- Closes the hollow spindle under a robot's turning camera head, and holds the leads that pass through.
- Spindle: 16 mm bore, 22 mm long, upright.
- Seven leads run below it in a tight bundle. Diameter and place from the bore's axis, in mm: 2.8 at (-1.1, 1.1); 2.2 at (1.3, -1.4); 1.6 at (-2, -0.9) and (-0.8, -2.1); 1.4 at (1.9, 1.4), (0.9, 0.4) and (0.7, 2.2).
- Above it the leads bend as the camera tilts through 80°. Below it they twist by 190° each way. Neither motion may reach the other side.
- Each lead already has its plug on, and must come out again uncut.
- Rain and sand fall on it from above.

To part the bending from the twisting, every lead needs a grip of its own. In the bundle some leads touch, and there would be no rubber between them. I place the holes twice as far from the axis, which leaves at least 1.6 mm between neighbours and 3 mm to the rim. Each hole is 0.2 mm smaller than its lead.

EPDM stands rain and sunlight. The disc is cut from 5 mm sheet and the holes are pierced in a jig, so no mould is needed. At 16.8 mm across it is 0.8 mm larger than the bore, and stays in by its own squeeze.

No plug would pass such holes. The fitter therefore slits the rubber from the rim to each hole and lays the lead in sideways. Pressed into the bore, the slits close.

The part in OpenSCAD (millimetres):

```openscad
// Spindle bung. Shuts the spindle's bore and grips each lead, so that the tilt only bends them above it and the pan only twists them below.

$fn = 96;

SPINDLE_BORE = 16;
HEAD_LEADS = [  // diameter, x, y
    [2.8, -1.1, 1.1],   // camera
    [2.2, 1.3, -1.4],   // tilt
    [1.6, -2, -0.9],    // lamp minus
    [1.6, -0.8, -2.1],  // lamp plus
    [1.4, 1.9, 1.4],    // pan minus
    [1.4, 0.9, 0.4],    // pan plus
    [1.4, 0.7, 2.2],    // pan pulse
];
// in the spindle's bung they lie twice as far apart, each in a tight hole
BUNG_T = 5;
BUNG_SPREAD = 2;
BUNG_GRIP = 0.2;
PLUG_SQUEEZE = 0.8;
BUNG_D = SPINDLE_BORE + PLUG_SQUEEZE;
eps = 0.01;

// a knife cut from the rim to each hole lets its lead in sideways; the cuts are drawn shut
module bung() {
    difference() {
        cylinder(d = BUNG_D, h = BUNG_T);
        for (lead = HEAD_LEADS)
            translate([BUNG_SPREAD * lead[1], BUNG_SPREAD * lead[2], -eps])
                cylinder(d = lead[0] - BUNG_GRIP, h = BUNG_T + 2 * eps);
    }
}

bung();
```
